Two electronics trays, one 98 mm above the other, slide into a patrol robot's frame and rest along both sides on this part; 200 are needed a year. It is welded to the inner faces of two upright 25 mm tubes, whose centres are 160 mm either side of the middle, and takes M4 tray screws 25 mm inboard of those faces, at 160 mm one way from the middle and 130 mm the other; the upper tray's pattern runs the opposite way, because a screwdriver must reach the lower screws from above. Each loaded tray weighs 3.5 kg and is shaken at up to three times its weight, its edge lies 2 mm from the uprights, and cable grommets 27 mm across stand out below it, centred 31 mm inboard and 60 mm either side of the middle.

The grommets settle the width. They begin about 17.7 mm from the uprights, so a 15 mm strip passes them with 2.7 mm to spare and still reaches 13 mm under the tray. The screws lie further in, so two rounded lugs, 16 mm wide, reach out to them and leave 6 mm of steel round each thread.

The strip is 345 mm long and covers the full width of both uprights for welding. Half a tray at three times its weight is about 51 N. In the middle of the 295 mm free span, that gives 60 MPa in a 15 × 5 mm section, low for mild steel. The 5 mm also holds the M4 threads directly, without nuts.

It is laser cut from flat plate and tapped in a jig. Turned end for end, the same piece serves the upper tray. Its lugs then stand 30 mm along from the lower screws, and the screwdriver passes.

The model, in build123d:

```python
"""Ledge. x is measured from the robot's centre line, so the uprights' inner faces lie at x = 123; y from the middle between the uprights; z from the middle of the plate's thickness."""

from build123d import *

UP = (0, 0, 1)
UNDER = (Align.CENTER, Align.CENTER, Align.MAX)


def spot(x, y, z, way=UP):
    """A place on a face whose normal is way: where a hole starts or a screw's head bears."""
    return Location(Plane((x, y, z), z_dir=way))


def spots(points, z=0, way=UP):
    return [spot(x, y, z, way) for x, y in points]


PLATE_T = 5
TUBE = 25
RAIL_X = 135.5
UPRIGHT_Y = 160
LEDGE_W, LEDGE_LUG, LEDGE_SCREWS = 15, 16, [(98, -160), (98, 130)]  # the upper ledges lie end for end, so that a driver passes their lugs


def holes(places, d, depth=8):
    with Locations(*places):
        Cylinder(d / 2, depth, align=UNDER, mode=Mode.SUBTRACT)


inner = RAIL_X - TUBE / 2
with BuildPart() as strip:
    with BuildSketch():
        with Locations((inner - LEDGE_W / 2, 0)):
            Rectangle(LEDGE_W, 2 * UPRIGHT_Y + TUBE)
        with Locations(*[(x + LEDGE_LUG / 2, y) for x, y in LEDGE_SCREWS]):
            SlotCenterToCenter(LEDGE_LUG, LEDGE_LUG)
    extrude(amount=PLATE_T / 2, both=True)
    holes(spots(LEDGE_SCREWS, PLATE_T / 2), 4)

result = strip.part
```
